- Sits under the head of an M10 cap screw that clamps an aluminium robot forearm to an iron collar.
- The seat is a drilled hole, 21 across and 12 deep to the start of its 118° drill point. An 11 mm clearance hole goes on from there.
- The screw's head is 16 across and 10 high. It must not stand above the mouth of the hole, as a flat cover lies over it.
- The joint carries a swinging 280 kg load, so the screw is tightened hard and must stay tight.
- Twelve in each robot, 2,400 a year.

A flat washer would touch the drill's cone only at its rim. This one is turned to fill the cone: its underside opens from 12 to 20.6 mm at the same 118°, and its top is flat for the screw's head.

Steel spreads the clamping force over the softer aluminium. Seen along the screw, the cone bears on 220 mm². The head alone, on a flat round an 11 mm hole, would have 106.

The washer is 4.2 mm high. Its lower edge rests 14.7 mm below the mouth, so the 10 mm head ends 0.5 mm below the surface and the cover lies flat. The 10.5 mm bore lets the cone centre the washer and not the screw. C45 bar suits it, turned in one chucking and parted off, then tumbled to take off the burrs.

The part in CadQuery (millimetres):

```python
"""Collar washer."""

import cadquery as cq

POINT = 0.3  # a drill's point of 118 degrees is this share of its diameter long

# Corners (diameter, z) of the outside and of the bore
COLLAR_WASHER = [(12, 0), (20.6, POINT * (20.6 - 12)), (20.6, 4.2), (10.5, 4.2), (10.5, 0)]

result = (
    cq.Workplane("XZ")
    .polyline([(diameter / 2, z) for diameter, z in COLLAR_WASHER])
    .close()
    .revolve(360, (0, 0, 0), (0, 1, 0))
)
```
